The moving iron of a marking machine's solenoid strikes 82 times a second over up to 7 mm, pulled with about 40 N; 1,200 a year. It slides in a brass sleeve of 14 mm bore, closed above by a rubber cushion. Datum: the floor of the fixed pole's conical socket, which is 8.5 mm wide there and 10.7 at its mouth, 7 mm up. A brass washer 1 mm thick lies under the armature, so its lower end moves between heights 8 and 1. A second, ring-shaped pole surrounds the sleeve from height 14.5 to 20.5, and flux must still cross to it at the end of the stroke. A 4 mm non-magnetic pin, pressed in, passes right through and carries the blow downward. Low mass matters, and trapped air must not brake it.

The lower end copies the socket: a cone 8.5 to 10.7 mm across over 7 mm. Stopped 1 mm short by the washer, it keeps about 0.15 mm between the cones, so they never touch or stick.

Above it the body is 13.92 mm across, a running fit in the sleeve. At 18 mm overall its top stands at height 19 when the stroke ends and still overlaps the ring pole by 4.5 mm. More length would only add mass; it weighs about 14.5 g.

The bore grips the pin over the lowest 6 mm at 3.97 mm and is relieved to 4.2 above, so the press force stays moderate. Two 2 mm holes run through lengthwise and let air pass as it moves. I turn it from free-cutting steel, outside and bore in one set-up so that they run true, and the cone in a second.

CAD program (build123d, mm):

```python
"""Armature. z = 0 is its lower end, which stands 8 mm above the socket's floor at rest and 1 mm above it when the stroke ends."""

from build123d import *

ON = (Align.CENTER, Align.CENTER, Align.MIN)
UNDER = (Align.CENTER, Align.CENTER, Align.MAX)
PRESS = 0.03
SLEEVE_BORE = 14
ARMATURE_L = 18
VENT_R = 4.9
CONE_TIP, CONE_BASE, CONE_H = 8.5, 10.7, 7  # the armature's end dips into the pole, whose rim is thick enough to pull evenly from the start
PIN_GRIP = 6
PIN_RELIEF = 4.2
PIN = 4


def drill(places, d, depth):
    with Locations(*places):
        Cylinder(d / 2, depth, align=UNDER, mode=Mode.SUBTRACT)


with BuildPart() as armature:
    Cone(CONE_TIP / 2, CONE_BASE / 2, CONE_H, align=ON)
    with Locations((0, 0, CONE_H)):
        Cylinder(SLEEVE_BORE / 2 - 0.04, ARMATURE_L - CONE_H, align=ON)
    chamfer(armature.edges().filter_by(GeomType.CIRCLE).group_by(SortBy.RADIUS)[-1], 0.3)
    Hole((PIN - PRESS) / 2)
    drill([(0, 0, ARMATURE_L)], PIN_RELIEF, ARMATURE_L - PIN_GRIP)
    with PolarLocations(VENT_R, 2):
        Hole(1)

result = armature.part
```
